This is the skin round the lower body of a mobile robot, lowered over the finished frame. Datum: floor, midway between the wheels.

- Flanks: it lies on two plates whose faces are 205 mm out at 215 high, leaning 2° outward going down. Seen from outside, M3 threads: middle at 60 high; 21 right at 129; 9 left and 16 right at 192. Sonar eyes, 10 mm: 27 and 6.5 left at 180.
- Front: 22 mm sensor fitting at 155; two sliding 20 mm bumper sleeves, 40 either side at 55.
- Rear: door 152 × 137 mm, centred at 128.5; M3 threads 40 either side, 76 above and below its centre.
- Room: the wheels' bosses, 36 across, reach 202.5 out at 80 high, ±10; four castors, which swivel 113 aside and 142 ahead or astern, sweep a radius of 52.5 at 30 high; the bumper comes back to 223 ahead and 218 aside, and its top edge, 110.5 high, to 220.4 and 213.4. A cover starts at 215.5.

Knocks and disinfectant. 200 a year.

The flank plates lean 2°, and that is also a good draft for vacuum forming. So I form the shell from ABS as one ring with a 3 mm wall. It widens downward, drops over the frame and seats on the plates.

It runs from 30 to 215 mm above the floor and measures 429 × 443 mm at the hem, with 161.5 mm corners. That leaves about 6 mm to the wheels' bosses, 4 mm to the castors and just under 2 mm to the bumper at the end of its stroke. A 0.5 mm seam parts it from the cover above.

A hollow tool gives the outer face its shape. Top, bottom and doorway are then cut, and the holes drilled in a jig. The doorway is 154 × 139 mm, 1 mm clear all round.

The bumper's holes are 22.3 mm, so its 20 mm sleeves slide through without touching. Screw holes are 3.4 mm.

CAD program (CadQuery, mm):

```python
"""Base shell."""

import math
import cadquery as cq

CORE_X, CORE_Y = 53, 60  # the corner centres
FRONT, LEFT, REAR, RIGHT = 0, 90, 180, 270
WALL, DRAFT = 3, 2  # of all vacuum-formed covers
HEM_Z, SHELL_R, SEAM_Z = 30, 161.5, 215
SHELL_SCREWS = [(21, 129), (0, 60)]  # along each flank, height
SONAR_EYES, SONAR_EYE_D = [(-27, 180), (-6.5, 180)], 10
SONAR_SCREWS = [(-9, 192), (16, 192)]
EYE_Z = 155
PORT_HOLE = 22.3
DOOR_W = 152
DOOR_H = 137
DOOR_Z = 128.5
DOOR_GAP = 1
DOOR_CORNER = 3
DOOR_SCREW_PITCH = (80, 14)
ROD_X = 40
ROD_Z = 55
CLEAR = {3: 3.4, 4: 4.5, 5: 5.5, 6: 6.6, 8: 9}  # clearance holes


def slope(degrees):
    return math.tan(math.radians(degrees))


def leaning(turn, along, reach, z, draft=DRAFT):
    """A place on a drafted wall: its z points out, its y up the wall."""
    return cq.Location((0, 0, 0), (0, 0, 1), turn) * cq.Location((along, -reach, z), (1, 0, 0), 90 - draft)


def on_shell(side, along, z):
    return leaning(side, along, (CORE_X if side % 180 else CORE_Y) + SHELL_R - (z - HEM_Z) * slope(DRAFT), z)


def flanks(points):
    return [on_shell(side, along, z) for side in (LEFT, RIGHT) for along, z in points]


DOOR_AT = on_shell(REAR, 0, DOOR_Z)
STRIP_SCREW_Y = (DOOR_H + DOOR_GAP + DOOR_SCREW_PITCH[1]) / 2
STRIP_SCREWS = [
    DOOR_AT * cq.Location((i * DOOR_SCREW_PITCH[0] / 2, j * STRIP_SCREW_Y, 0))
    for i in (1, -1)
    for j in (1, -1)
]
RODS = [
    cq.Location(on_shell(FRONT, s * ROD_X, ROD_Z).toTuple()[0], (1, 0, 0), 90)
    for s in (1, -1)
]


def rounded(width, height, radius):
    return cq.Sketch().rect(width, height).vertices().fillet(radius)


def dome(radius, hem_z, top_z):
    """The solid inside a drafted cover of the base's plan."""
    return (
        cq.Workplane("XY", origin=(0, 0, hem_z))
        .placeSketch(rounded(2 * (CORE_X + radius), 2 * (CORE_Y + radius), radius))
        .extrude(top_z - hem_z, taper=DRAFT)
    )


def pins(places, d, length=20):
    return cq.Workplane("XY").pushPoints(places).cylinder(length, d / 2)


SHELL_HOLES = [
    (flanks(SHELL_SCREWS + SONAR_SCREWS) + STRIP_SCREWS, CLEAR[3]),
    (flanks(SONAR_EYES), SONAR_EYE_D + 0.5),
    ([on_shell(FRONT, 0, EYE_Z)], PORT_HOLE),
    (RODS, PORT_HOLE),
]
DOORWAY = (DOOR_W + 2 * DOOR_GAP, DOOR_H + 2 * DOOR_GAP)

shell = dome(SHELL_R, HEM_Z, SEAM_Z).cut(dome(SHELL_R - WALL, HEM_Z, SEAM_Z))
for places, d in SHELL_HOLES:
    shell = shell.cut(pins(places, d))

doorway = (
    cq.Workplane(cq.Plane(DOOR_AT.toTuple()[0], (1, 0, 0), (0, 1, -slope(DRAFT))))
    .placeSketch(rounded(*DOORWAY, DOOR_CORNER))
    .extrude(10, both=True)
)
shell = shell.cut(doorway)

result = shell
```
